On a toy crane's claw a slide runs along a flat bed, pushed by a syringe. This part travels under the bed and keeps the slide from lifting off it.

The datum is the midpoint between two tabs that come down from the slide through slots in the bed.
- Tabs: 3 mm thick, 12 mm long in the direction of travel, 8 mm to either side of the datum.
- Above each tab is a shoulder 20 mm long, centred on the datum, that this part is held up against. The shoulders leave the slide 0.6 mm of play up and down on the bed.
- The bed's slots are 3.5 mm wide on the same lines; its underside is flat elsewhere.
- The slide's front bearing edge on top of the bed is 1.5 mm behind the datum.
- A hard push pitches the slide with 250 N mm and lifts its rear.
- At full travel, pin heads come within about 18 mm ahead of the datum.

It has to slide freely, and a child must be able to fit and remove it without tools. One per crane, 10,000 a year.

The slide tips about its front edge, so the keeper must reach well behind that edge and bear on solid bed beside the slots. A flat plate does both; I cut it by laser from 3 mm MDF.

It is 22 mm long. Its rear edge is 11 mm behind the datum, 9.5 mm behind the tipping edge, so 250 N mm becomes about 26 N there. At the front it also reaches 11 mm, clear of the pin heads.

The 28 mm width carries it 4 mm past the outer edges of the bed's slots. It therefore bears on the strip between them and on a strip outside each.

Two slots of 12.15 x 3.15 mm take the tabs, leaving 4.9 mm of board at each end. Rubber bands wound on the tabs below hold the plate up against the shoulders, clear of the bed, and come off by hand. They also pass the load to the tabs. The 26 N acts behind them, 11 mm from the datum, and levers the plate's front up against the shoulders' ends, 10 mm ahead of it. The bands bear about 5.6 mm behind the datum, so they take 26 x 21 / 15.6 = 35 N, about 18 N each, which is to be tested with a hard push. The corners have a 3 mm radius.

The model, in FreeCAD:

```python
"""Keeper."""

import FreeCAD as App
import Part
from FreeCAD import Vector

SHEET = 3
FIT = 0.15  # play of a tab in its slot
SLOT = SHEET + FIT
CORNER_R = 3
TAB_W = 12
JAW_PIVOT_Y = 8
KEEPER = (22, 28)


def rectangle(length, width, y=0):
    """A rectangular face in XY, centred on (0, y)."""
    return Part.makePlane(length, width, Vector(-length / 2, y - width / 2, 0))


def slot(length, y):
    """The opening for a tab of that width."""
    return rectangle(length + FIT, SLOT, y)


def board(face, thickness=SHEET):
    """Gives the face the board's thickness, half to each side."""
    return face.translated(Vector(0, 0, -thickness / 2)).extrude(Vector(0, 0, thickness))


keeper = board(rectangle(*KEEPER))
corners = [e for e in keeper.Edges if e.BoundBox.ZLength > SHEET / 2]
keeper = keeper.makeFillet(CORNER_R, corners)
for y in (-JAW_PIVOT_Y, JAW_PIVOT_Y):
    keeper = keeper.cut(board(slot(TAB_W, y)))

result = keeper
Part.show(result)
```
